Two deep groove ball bearings, 110 × 150 × 20, carry a driven wheel's hub. This part keeps their outer rings apart inside the hub.

- Hub bore: 150 mm, 0.02 under size for a tight bearing fit.
- Distance between the outer rings: 20 mm, equal to a matching spacer between the inner rings. Any difference would load the balls sideways.
- Flat side face of an outer ring: from 137 to 148 mm across.
- The inner spacer, 120.2 mm across, stands still while this part turns.
- Side force from the wheel: about 3 kN.
- It is put in by hand between the two bearings, in grease.
- 100 a year.

Strength hardly matters: 3 kN on a 5 mm wall is 3,000 / (π × 144.8 × 5) = 1.3 MPa. Length and squareness matter, because the part sets the distance between the bearings. I turn it from C45 tube, part it off and face it to 20 mm.

The outside is 149.8 mm, so it slides into the bore by hand where the bearings need pressing. The bore is 139.8 mm. The ring therefore bears only on the flat of the bearing's outer ring, and stays almost 10 mm clear of the inner spacer all round.

Chamfers of 0.5 mm on all four edges ease it in and keep burrs off the bearing faces.

The model, in build123d:

```python
"""Outer spacer."""

import math
from build123d import *

BEARING_OD = 150
SPACER_L = 20
SPACER_WALL = 5
LEAD = 0.5  # lead-in chamfer


def outline(points, plane=Plane.XY):
    """A closed face through (x, y) corners; a third number rounds that corner."""
    flat, ends = [Vector(*p[:2]) for p in points], []
    for k, here in enumerate(flat):
        radius = points[k][2] if len(points[k]) > 2 else 0
        back, on = (flat[k - 1] - here).normalized(), (flat[(k + 1) % len(flat)] - here).normalized()
        half = math.acos(max(-1, min(1, back.dot(on)))) / 2
        run = radius / math.tan(half)
        ends.append((here + back * run, here + (back + on).normalized() * (radius / math.sin(half) - radius) if radius else None, here + on * run))
    edges = []
    for (start, middle, end), following in zip(ends, ends[1:] + ends[:1]):
        if middle is not None:
            edges.append(Edge.make_three_point_arc(start, middle, end))
        if (following[0] - end).length > 1e-6:
            edges.append(Edge.make_line(end, following[0]))
    face = Face(Wire(edges))
    return plane * (face if face.normal_at().Z > 0 else -face)


def contour(outside, inside):
    """(radius, z) corners of a turned piece from its outer and inner (diameter, z) steps; a third number chamfers that corner."""
    steps = [*outside, *reversed(inside)]
    flat, points = [Vector(s[0] / 2, s[1]) for s in steps], []
    for k, (step, here) in enumerate(zip(steps, flat)):
        sides = [here + (other - here).normalized() * step[2] for other in (flat[k - 1], flat[(k + 1) % len(flat)])] if len(step) > 2 else [here]
        points += [(p.X, p.Y) for p in sides]
    return points


def turned(outside, inside=None):
    return outline(contour(outside, inside or [(0, outside[0][1]), (0, outside[-1][1])]), Plane.XZ)


def spacer_steps(bore):
    return [(bore + 2 * SPACER_WALL, 0, LEAD), (bore + 2 * SPACER_WALL, SPACER_L, LEAD)], [(bore, 0, LEAD), (bore, SPACER_L, LEAD)]


OUTER_SPACER = spacer_steps(BEARING_OD - 2 * SPACER_WALL - 0.2)

with BuildPart() as spacer:
    revolve(turned(*OUTER_SPACER), Axis.Z)

result = spacer.part
```
